This part bolts a skateboard truck to the deck and holds its steering parts. Take the deck face as z = 0, x from the centreline and y along the board.

- Deck screws, 10-32: x = ±20.65, y = -31.5 and 22.5.
- Kingpin: its axis passes through y = -19.5, z = 24.5 and leans 15° toward +y. A 28.6 mm washer sits there, square to it. The pin has 10 mm spline crests. Its hexagon head, 14.3 mm across flats and 4 mm high, bears 14.8 mm below the washer and must stay inside the deck face.
- Pivot cup: centred on y = 12.7, z = 10.9, leaning 23° toward -y. It is 16 mm across, 16.5 at its lip, and reaches 5.5 mm above the centre and 7.8 below.

A hard landing puts 2,700 N into the cup and 300 N on the washer. The kingpin must not turn when its nut is tightened. Outdoor use, wet and grit. We need 60,000 a year.

Two slanted seats on one flat flange make a shape for casting, and 60,000 a year pays for a steel die. I use A356 aluminium, gravity cast, T6 treated and powder coated with the bores masked. The cast walls have at least 3° of draft.

The flange is 54 × 77 mm and 5.6 mm thick, with 5.3 mm screw holes. A spine widens from about 20 mm at the kingpin end to 29 mm at the other, where the 16 mm socket needs walls. Its top is cut square to the kingpin for the washer.

The kingpin's hole is 9.6 mm, so the 10 mm spline crests bite. On the deck side a pocket lets the head in, with a roof square to the pin. Its walls stand about 15.5 mm apart at the head, less than the 16.5 mm over the hexagon's corners, so the head can't turn.

The socket is blind with a drill-point floor, which leaves 2.8 mm of metal above the deck.

The part in CadQuery (millimetres):

```python
"""Baseplate."""

import cadquery as cq
from math import cos, radians, sin, tan

DRAFT = 3
STEER_SLOPE = 45  # of the line from pivot to eye, against the deck
KINGPIN_TILT = 15
KINGPIN_PROUD = 1.2
KINGPIN_L = 50.8
KINGPIN_NUT_H = 6.8
LOWER_H = 13.2
UPPER_H = 10.5
PRELOAD = 0.8  # the nut squeezes each bushing by this much
LOWER_STRIP = 1.21
UPPER_STRIP = 1.52
PLATE_W, PLATE_T, PLATE_CORNER, PLATE_EDGE = 54, 5.6, 5, 1.4
PLATE_L = 77
HOLE_D, HOLE_SINK, HOLES_ACROSS, HOLES_ALONG, HOLES_Y = 5.3, 6, 41.3, 54, -4.5
SPINE_FRONT_W, SPINE_BACK_W, FOOT_R, KNEE_Z, KNEE_R, BOSS_R = 20, 29, 1.5, 8.5, 4, 2
BOSS_Y, BOSS_Z, BOSS_FRONT, BOSS_BACK = -19.5, 24.5, 16.5, 14  # the kingpin's foot, and the seat before and behind it
SADDLE, SADDLE_R, CREST = 12, 4, 11.5  # the sloping face before and behind the socket
KINGPIN_HOLE, KINGPIN_SINK = 9.6, 10.8
POCKET_W, POCKET_FRONT, POCKET_BACK, POCKET_CORNER, POCKET_R = 16.4, -35, 1, 4, 0.6  # the kingpin's head comes in on the slant
POCKET_ROOF = [(-9, 14), (-2, 8), (6, 8)]  # y, z behind the kingpin's head
WEB = 3.2
PIVOT_REACH, PIVOT_TILT = 40, 38  # from the eye; its arm's angle from the kingpin
PIVOT_Y, PIVOT_Z = PIVOT_REACH * cos(radians(STEER_SLOPE - KINGPIN_TILT)), -PIVOT_REACH * sin(radians(STEER_SLOPE - KINGPIN_TILT))
SOCKET_D, SOCKET_MOUTH, SOCKET_TIP, DRILL_POINT = 16, 5.5, 8.8, 118  # mouth and tip from the pivot's centre
EYE_AT = LOWER_STRIP + LOWER_H - PRELOAD + WEB / 2
UPPER_AT = EYE_AT + WEB / 2 - PRELOAD
NUT_AT = UPPER_AT + UPPER_H + UPPER_STRIP
GRIP = KINGPIN_L - (NUT_AT + KINGPIN_NUT_H + KINGPIN_PROUD)
SOCKET_FLOOR = SOCKET_TIP - SOCKET_D / 2 / tan(radians(DRILL_POINT / 2))
SLOPE = tan(radians(DRAFT))
BOSS = cq.Location((0, BOSS_Y, BOSS_Z), (1, 0, 0), -KINGPIN_TILT)
HEAD, EYE = BOSS * cq.Location((0, 0, -GRIP)), BOSS * cq.Location((0, 0, EYE_AT))
PIVOT_IN_HANGER = cq.Location((0, PIVOT_Y, PIVOT_Z), (1, 0, 0), PIVOT_TILT)
PIVOT = EYE * PIVOT_IN_HANGER
MOUTH = PIVOT * cq.Location((0, 0, SOCKET_MOUTH))
DECK_HOLES = [(i * HOLES_ACROSS / 2, HOLES_Y + j * HOLES_ALONG / 2) for i in (-1, 1) for j in (-1, 1)]


def on_slope(frame, y):
    """The point y along a slanted face, as (y, z) of the baseplate."""
    point = (frame * cq.Location((0, y, 0))).toTuple()[0]
    return point[1], point[2]


def side_view(points, radii):
    """A side view with rounded corners, drawn out past both sides of the plate."""
    sketch = cq.Sketch().polygon([*points, points[0]])
    for (y, z), radius in zip(points, radii):
        if radius:
            sketch = sketch.reset().vertices(cq.selectors.NearestToPointSelector((y, z, 0))).fillet(radius)
    return cq.Workplane("YZ", origin=(-PLATE_W, 0, 0)).placeSketch(sketch.reset()).extrude(2 * PLATE_W)


def turned(frame, points):
    """A profile of (radius, height) turned about the frame's z axis."""
    plane = cq.Plane(frame * cq.Location((0, 0, 0), (1, 0, 0), 90))
    return cq.Workplane(plane).polyline(points).close().revolve(360, (0, 0, 0), (0, 1, 0))


def baseplate_casting():
    end = PLATE_L / 2
    roof = side_view(  # square to the kingpin where its head bears
        [(-end, 0), (end, 0), *POCKET_ROOF[::-1], on_slope(HEAD, POCKET_W / 2), on_slope(HEAD, -BOSS_FRONT)],
        [0, 0, 0, BOSS_R, BOSS_R, BOSS_R, 0],
    )
    pocket = (
        cq.Workplane("XY", origin=(0, (POCKET_FRONT + POCKET_BACK) / 2, 0))
        .placeSketch(cq.Sketch().rect(POCKET_W, POCKET_BACK - POCKET_FRONT).vertices().fillet(POCKET_CORNER).reset())
        .extrude(BOSS_Z, taper=DRAFT)
        .intersect(roof)
        .edges(cq.selectors.NearestToPointSelector((POCKET_W / 2, *POCKET_ROOF[0])))
        .fillet(POCKET_R)  # runs on all round the roof
    )

    # the spine that carries both bosses
    front, back, y = SPINE_FRONT_W / 2, SPINE_BACK_W / 2, end + 3
    spine = (
        cq.Workplane("XY")
        .polyline([(-front, -y), (front, -y), (back, y), (-back, y)])
        .close()
        .extrude(2 * BOSS_Z, taper=DRAFT)
    )

    # side view: pivot boss, saddle, kingpin boss
    knee = end - KNEE_Z * SLOPE
    side = side_view(
        [(end, 0), (knee, KNEE_Z), on_slope(MOUTH, CREST), on_slope(MOUTH, -SADDLE), on_slope(BOSS, BOSS_BACK),
         on_slope(BOSS, -BOSS_FRONT), (-knee, KNEE_Z), (-end, 0)],
        [0, KNEE_R, BOSS_R, SADDLE_R, BOSS_R, BOSS_R, KNEE_R, 0],
    )

    return (
        cq.Workplane("XY")
        .rect(PLATE_W, PLATE_L + 10)  # flange
        .extrude(PLATE_T, taper=DRAFT)
        .union(spine)
        .edges(cq.selectors.BoxSelector((-back, -1, PLATE_T - 1), (back, 1, PLATE_T + 1)))
        .fillet(FOOT_R)
        .intersect(side)
        .edges()
        .filter(lambda e: abs(e.Center().x) > PLATE_W / 2 - 1 and abs(e.Center().y) > end - 1)
        .fillet(PLATE_CORNER)
        .edges("|Y")
        .edges(">Z")
        .fillet(PLATE_EDGE)  # runs on over both bosses
        .cut(pocket)
    )


# kingpin hole
hole, sink = KINGPIN_HOLE / 2, KINGPIN_SINK / 2
kingpin_hole = turned(HEAD, [(0, 0), (sink, 0), (hole, sink - hole), (hole, GRIP), (0, GRIP)])

socket = turned(PIVOT, [(0, -SOCKET_TIP), (SOCKET_D / 2, -SOCKET_FLOOR), (SOCKET_D / 2, SOCKET_MOUTH), (0, SOCKET_MOUTH)])

result = (
    baseplate_casting()
    .copyWorkplane(cq.Workplane("XY", origin=(0, 0, PLATE_T)))
    .pushPoints(DECK_HOLES)
    .cskHole(HOLE_D, HOLE_SINK, 90)
    .cut(kingpin_hole)
    .cut(socket)
)
```
